A pump shaft turns at 13,000 rpm with an eccentric and its bearing at one end. Together they are out of balance by 48 g mm. Please design the weight that cancels this.

It sits on the shaft directly behind the bearing, on a seat 14.96 mm across and 9 mm long. Opposite the eccentric the seat has a flat, midway along it, which is 5 mm long in the shaft's direction and 6.5 mm from the shaft's axis. The weight can only be fitted from the eccentric's end, over a 12 mm pin whose centre lies 1.5 mm off the axis.

Its front 3.5 mm runs inside a fixed bore of 28 mm, centred on the shaft. It turns in hydraulic oil, and must not shift round the shaft or along it. We build 3,000 a year.

The eccentric pin reaches 6 + 1.5 = 7.5 mm from the shaft's axis, so 15 mm is the smallest bore that passes over it, and it also fits the seat.

The simplest balancing shape is a round disc bored off centre. With 24 mm diameter, 9 mm length and 1.6 mm offset, the full disc's 32 g × 1.6 mm gives 51 g mm. It sweeps a 27.2 mm circle, 0.4 mm clear of the fixed bore all round. The wall is 2.9 mm on the thin side and 6.1 mm on the thick side.

An M4 set screw goes through the thick side onto the flat, which fixes both angle and place. At full speed the weight pulls outward with 89 N. The screw pushes it the same way, so the thin side stays pressed on the shaft.

The screw's hole and the flat take away about 3 g mm more than a screw 6 mm long puts back, which leaves the 48 g mm that the shaft needs. With the eccentric's own 1.5 mm as offset, the weight would cancel only 45.

Free-cutting steel is strong enough, and quick to turn and ream. The oil keeps it from rusting.

The model, in FreeCAD:

```python
"""Counterweight."""

import FreeCAD as App
import Part
from FreeCAD import Vector

OFFSET = 1.6  # makes up for the screw's hole and the shaft's flat
WEIGHT_D = 24
WEIGHT_L = 9
WEIGHT_BORE = 15

weight = Part.makeCylinder(WEIGHT_D / 2, WEIGHT_L, Vector(WEIGHT_L, 0, OFFSET), Vector(-1, 0, 0))
bore = Part.makeCylinder(WEIGHT_BORE / 2, WEIGHT_L, Vector(WEIGHT_L, 0, 0), Vector(-1, 0, 0))
hole = Part.makeCylinder(4 / 2, WEIGHT_D, Vector(WEIGHT_L / 2, 0, 0))

result = weight.cut(bore).cut(hole)
Part.show(result)
```
